Each of the two drawers in a slide stainer carries four tanks of alcohol, xylene or stain, and a loose pan on the cabinet floor below must catch about 2 L of drips and spills and lift straight out for washing by hand. Taking y back from the front panel and z up from the floor, the tanks cover y = 38 to 170 over a width of 310 mm, and their undersides slide past at z = 58. The pan rises between drawer slides 336.6 mm apart and has a basin wall behind it at y = 222, a sill 16 mm high in front of it up to y = 84, and a sensor above that sill which reaches back to y = 49.5 with its top at z = 44; 400 pans are needed a year.

Spills have to be caught under the front tanks too, yet a sill and a sensor occupy the floor there. The pan therefore stands behind the sill and reaches forward over it with a shallow apron, to y = 30. The apron's underside clears the sensor by about 2 mm, and its floor falls 2° to the back, so drips run into the deep part.

The rim is 56 mm high, 2 mm below the passing tanks. Below the apron the pan holds about 326 × 125 × 45 mm = 1.8 L, and the layer above brings it past 2 L. A width of 334 mm leaves 1.3 mm beside each slide when it is lifted.

HDPE bears alcohol and short contact with xylene, which would dissolve polystyrene. Vacuum forming needs only a one-sided tool, which suits 400 a year. The walls have at least 4° of draft to release from it, and 7 mm outside radii keep the 1.9 mm wall from thinning at the corners and are easy to wash.

The model, in CadQuery:

```python
"""Drip pan. Here z counts up from the bench, so the cabinet floor is at z = 70."""

import math

import cadquery as cq

T = 2  # sheet of the cabinet and the wet parts
BOTTOM = 65
FLOOR_T = 3
FLOOR = BOTTOM + T + FLOOR_T
SILL_DEPTH = 84
PAN_L, PAN_Y0, PAN_Y1, PAN_TOP, PAN_WALL = 334, 30, 219, 126, 1.9


def rim(inset):
    """The pan's rounded outline, drawn in by inset."""
    return cq.Sketch().rect(PAN_L - 2 * inset, PAN_Y1 - PAN_Y0 - 2 * inset).vertices().fillet(12 - inset)


def pan_shape(wall=0):
    """A drip pan's outside, or with wall its inside. It stands on the floor, and its apron reaches over the sill."""
    depth = PAN_TOP - FLOOR - wall
    draft = depth * math.tan(math.radians(4))
    body = (
        cq.Workplane("XY", origin=(0, (PAN_Y0 + PAN_Y1) / 2, PAN_TOP))
        .placeSketch(rim(wall), rim(wall + draft).moved(cq.Location((0, 0, -depth))))
        .loft(ruled=True)
    )

    step = SILL_DEPTH + wall
    corner = cq.Vector(0, step + 2, PAN_TOP - 11 + wall)
    sill = (
        cq.Workplane("YZ")
        .polyline([(0, 0), (step + 14, 0), (corner.y, corner.z), (0, PAN_TOP - 8 + wall)])
        .close()
        .extrude(PAN_L, both=True)
        .edges(cq.selectors.NearestToPointSelector(corner.toTuple()))
        .fillet(6 + wall)
    )

    # round the edges of the underside, but not the two smooth joins at the sill's corner
    return (
        body.cut(sill)
        .faces()
        .filter(lambda face: face.normalAt().z < -0.08)
        .edges()
        .filter(lambda edge: (edge.Center() - corner).Length > 10)
        .fillet(7 - wall)
    )


result = pan_shape().cut(pan_shape(PAN_WALL))
```
